Twelve cables pass through the middle of a robot's first joint. This tube keeps them from the spinning gear shaft and the grease. It stands still, fixed to the base; 100 a year.

Heights are from the underside of the base's deck, toward the turret:
- 0 to 17: deck, bore 54; four M4 threads on a 66 circle in its underside.
- 17 to 52: the reducer's fixed output, bore 54. No grease may pass here.
- 52 to 124: input shaft and gear, bore 54, at about 1,000 rpm.
- 147 to 155: a 50 × 65 × 8 lip seal that turns with the turret, ±170° at up to 170°/s.
- 156: a cable fitting begins, which turns with the turret. Its bore is 54 up to 177, where it narrows to a thread.

A plastic liner is pressed into each end: 42.06 outside, 86 long, with a collar of 48 × 4 on the end face.

Three zones along the tube set its outside. Up to 42 it measures 53.97, to fit the 54 bores of deck and reducer. An O-ring groove at 30 lies within the fixed output and holds the grease back. Then it steps down to 49.97, which leaves 2 mm to the spinning shaft and is the size that the seal wants.

The lip rubs at only 2.97 rad/s × 25 mm = 74 mm/s, so hard-anodised 6061 will do and a steel tube isn't needed. It is turned from bar.

The bore is 42 for the press fit of the liners, which leaves walls of 4 mm, or 4.4 under the groove. The tube ends at 168, so the liner's collar stays 5 short of where the cable fitting narrows. With the 5 mm flange it is 173 long, just enough for two liners of 86. The flange is 78 across with four 4.5 holes, and the end toward the seal is chamfered to lead the lip on.

The part in FreeCAD (millimetres):

```python
"""Guard tube."""

import math
import FreeCAD as App
import Part
from FreeCAD import Vector

FIT = 0.03
CLEARANCE = {3: 3.4, 4: 4.5, 5: 5.5, 6: 6.6, 8: 9, 10: 11, 12: 13.5, 16: 18}


def ring(z, circle, count):
    """Evenly spaced spots on a bolt circle; they straddle the axes."""
    angles = [math.radians(180 / count + 360 * k / count) for k in range(count)]
    return [Vector(circle / 2 * math.cos(a), circle / 2 * math.sin(a), z) for a in angles]


def turned(profile):
    """A solid of revolution about z from (radius, z)."""
    points = [Vector(r, 0, z) for r, z in profile]
    face = Part.Face(Part.makePolygon(points + points[:1]))
    return face.revolve(Vector(0, 0, 0), Vector(0, 0, 1), 360)


J1_REDUCER_BORE = 54
ORING_ROOM = 1.6
ORING_GROOVE = 3


def oring_groove(d, z):
    """Round a spigot that enters a bore of d."""
    return turned([(r, z + side * ORING_GROOVE / 2) for r, side in ((d / 2 - ORING_ROOM, -1), (d / 2, -1), (d / 2, 1), (d / 2 - ORING_ROOM, 1))])


J1_SEAL_BORE = 50
DECK_UNDER = 148
TUBE_FLANGE, TUBE_FLANGE_THICK, TUBE_BORE = 78, 5, 42
TUBE_SCREW = 4
TUBE_SPOTS = ring(-TUBE_FLANGE_THICK, 66, 4)
MOTOR_DECK = 312
TUBE_TOP = MOTOR_DECK + 4
TUBE_LAND, TUBE_ORING, LAND_R = 42, 30, (J1_REDUCER_BORE - FIT) / 2  # the land enters the reducer's output and keeps its grease in
TUBE_PROFILE = [(TUBE_BORE / 2 + 1, -TUBE_FLANGE_THICK), (TUBE_FLANGE / 2, -TUBE_FLANGE_THICK), (TUBE_FLANGE / 2, 0), (LAND_R, 0), (LAND_R, TUBE_LAND), ((J1_SEAL_BORE - FIT) / 2, TUBE_LAND + 4),
                ((J1_SEAL_BORE - FIT) / 2, TUBE_TOP - DECK_UNDER - 2), (J1_SEAL_BORE / 2 - 1, TUBE_TOP - DECK_UNDER), (TUBE_BORE / 2 + 1, TUBE_TOP - DECK_UNDER),
                (TUBE_BORE / 2, TUBE_TOP - DECK_UNDER - 1), (TUBE_BORE / 2, 1 - TUBE_FLANGE_THICK)]
TUBE_CUTS = [Part.makeCylinder(CLEARANCE[TUBE_SCREW] / 2, TUBE_FLANGE_THICK + 0.5, p) for p in TUBE_SPOTS]

tube = turned(TUBE_PROFILE)
for hole in TUBE_CUTS:
    tube = tube.cut(hole)
tube = tube.cut(oring_groove(J1_REDUCER_BORE, TUBE_ORING))

result = tube
Part.show(result)
```
